- Two per robot, 1,600 a year: one at each end of the pin on which a counterbalance cylinder swings. One design should serve both ends.
- Datum: the pin's axis.
- End one: the pin, 45 mm thick, stops 1 mm below the face of an iron boss 108 mm across. The cap should cover that face and hold the pin in.
- End two: the pin, 50 mm thick, stands 0.3 mm proud of a swinging eye 76 mm across. The cap must keep the eye on without clamping it.
- Both pin ends have a central M12 thread for a class 12.9 cap screw 30 mm long, set with medium thread locker.
- Thrust along the pin: about 0.5 kN, from 1° of misalignment at 31 kN.
- Dust, spatter and coolant.

The larger boss sets the size. At 112 mm the disc covers its 108 mm face with a small overlap, and it also covers the 76 mm eye. At the boss it bears on the iron and draws the pin in. At the eye it bears on the pin's end, so the 0.3 mm gap stays and the eye swings freely.

Thrust is only about 0.5 kN, and for that S355 bar, turned and painted, is ample at 14 mm thick. A 26 mm counterbore, 8 mm deep, leaves 6 mm under the screw's head. The M12 × 30 screw then reaches 23 to 24 mm into the pin, about two diameters. The screw loads the cap far more than the thrust does. At the boss the 6 mm floor has no support under it, as the pin's end lies 1 mm below. At the full torque of its class, about 144 N m, the screw would pull with 72 kN and put 212 MPa of shear in the floor round its 18 mm head, where S355 bar of this size yields at about 170 MPa. So both screws are tightened to 40 N m only: about 20 kN and 59 MPa, and still far above the thrust. The head stands 4 mm out of the cap, which harms nothing here.

The hole is 13.5 mm, and the rim has 2 mm chamfers on both sides.

CAD program (build123d, mm):

```python
"""Pivot cap."""

from functools import cache
from typing import NamedTuple
from build123d import *

LEAD = 0.6  # lead-in chamfer
PITCH = {3: 0.5, 4: 0.7, 5: 0.8, 6: 1, 8: 1.25, 10: 1.5, 12: 1.75, 16: 2, 20: 2.5, 24: 3}
CLEAR = {3: 3.4, 4: 4.5, 5: 5.5, 6: 6.6, 8: 9, 10: 11, 12: 13.5, 16: 17.5}
Z = (0, 0, 1)


class Drill(NamedTuple):
    """A hole from z = 0 of its frame down. With thread, d is the thread's size and thread its length. flat: a spot face; cone: with the drill's point."""
    at: Location
    d: float
    depth: float
    thread: float = 0
    pitch: float = 0
    reamed: bool = False
    flat: bool = False
    cone: bool = False

    @property
    def core(self):
        return round(self.d - (self.pitch or PITCH[self.d]) + 0.001, 1) if self.thread else self.d


class Seat(NamedTuple):
    """A milled face or bore whose floor is z = 0 of its frame. open: the diameter that is already free; island: a boss left standing;
    span: stretches the circle to a rounded rectangle; fit: a finished wall with a lead-in at its mouth; undercut: a groove in a bore."""
    at: Location
    d: float
    height: float
    open: float = 0
    fit: bool = False
    span: tuple = (0, 0)
    island: float = 0
    undercut: bool = False


def outline(corners):
    """A flat face through corners (x, y) or (x, y, radius)."""
    turn = sum(a[0] * b[1] - b[0] * a[1] for a, b in zip(corners, [*corners[1:], corners[0]]))
    with BuildSketch() as sketch:
        Polygon(*[c[:2] for c in (corners if turn > 0 else corners[::-1])], align=None)
        for c in corners:
            if len(c) > 2:
                fillet(sketch.vertices().sort_by_distance((*c[:2], 0))[0], c[2])
    return sketch.sketch


def oblong(w, h, r):
    with BuildSketch() as sketch:
        if max(w, h) - 2 * r < 1e-6:
            Circle(r)
        elif min(w, h) - 2 * r < 1e-6:
            SlotOverall(max(w, h), min(w, h), rotation=0 if w > h else 90)
        else:
            RectangleRounded(w, h, r)
    return sketch.sketch


def slab(face, z0, z1, at=Location(), edge=0):
    """The face extruded from z0 to z1 of a frame, its upper edge rounded."""
    with BuildPart() as part:
        extrude(Pos(0, 0, z0) * face, amount=z1 - z0, dir=Z)
        if edge:
            fillet(part.edges().group_by(Axis.Z)[-1], edge)
    return at * part.part


def spun(corners, at=Location()):
    """Corners (r, z) revolved about z of a frame."""
    with BuildPart() as part:
        revolve(Plane.XZ * outline(corners), Axis.Z)
    return at * part.part


def tube(outer, inner, z0, z1, at=Location()):
    return spun([(inner / 2, z0), (outer / 2, z0), (outer / 2, z1), (inner / 2, z1)], at)


def broken(corners, size=0.5):
    """A turned profile (r, z), anticlockwise, with a lead-in chamfer on every square outside corner."""
    out = []
    for a, b, c in zip([corners[-1], *corners], corners, [*corners[1:], corners[0]]):
        u, v = Vector(*b) - Vector(*a), Vector(*c) - Vector(*b)
        if b[0] > 0 and u.normalized().cross(v.normalized()).Z > 0.99 and min(u.length, v.length) > 2.4 * size:
            out += [tuple(Vector(*b) - u.normalized() * size)[:2], tuple(Vector(*b) + v.normalized() * size)[:2]]
        else:
            out.append(b)
    return out


@cache
def cutter(f):
    if isinstance(f, Drill) and f.cone:
        return spun([(0, -f.depth - 0.3 * f.d), (f.d / 2, -f.depth), (f.d / 2, 0.4), (0, 0.4)])
    if isinstance(f, Drill):
        steps = [(f.core / 2, -f.depth), (f.core / 2, -f.thread), (f.d / 2, -f.thread)] if f.thread else [(f.d / 2, -f.depth)]
        return spun([(0, -f.depth), *steps, (f.d / 2, 0.4), (0, 0.4)])
    if any(f.span):
        return slab(oblong(f.span[0] + f.d, f.span[1] + f.d, f.d / 2), 0, f.height)
    mouth = [(f.d / 2, f.height - LEAD), (f.d / 2 + LEAD + 0.2, f.height + 0.2)] if f.fit else [(f.d / 2, f.height)]
    return spun([(f.island / 2, 0), (f.d / 2, 0), *mouth, (f.island / 2, mouth[-1][1])])


def machined(blank, features):
    """The blank with its seats milled, then its holes drilled and tapped."""
    with BuildPart() as part:
        add(blank)
        for f in features:
            if isinstance(f, Seat) and f.d > 30:
                add(f.at * cutter(f._replace(at=None)), mode=Mode.SUBTRACT)
        for kind in (Seat, Drill):
            if cuts := [f.at * cutter(f._replace(at=None)) for f in features if isinstance(f, kind) and (kind is Drill or f.d <= 30)]:
                add(cuts, mode=Mode.SUBTRACT)
    return part.part


def stepped(outside, inside=None, chamfer=0.5):
    """A profile from diameters and the heights between them: z0, d, z1, d, z2 ..."""
    def side(steps):
        return [(d / 2, z) for d, a, b in zip(steps[1::2], steps[0::2], steps[2::2]) for z in (a, b)]
    return broken(side(outside) + side(inside or (outside[0], 0, outside[-1]))[::-1], chamfer)


PIVOT_CAP_PROFILE = stepped((0, 112, 14), chamfer=2)
PIVOT_CAP_CUTS = [Seat(Pos(0, 0, 6), 26, 9), Drill(Pos(0, 0, 6), CLEAR[12], 7)]
profile = PIVOT_CAP_PROFILE
grooves = ()
cuts = PIVOT_CAP_CUTS

with BuildPart() as part:
    add(spun(profile))
    for r0, r1, z0, z1 in grooves:
        add(tube(2 * r1, 2 * r0, z0, z1), mode=Mode.SUBTRACT)

result = machined(part.part, cuts) if cuts else part.part
```
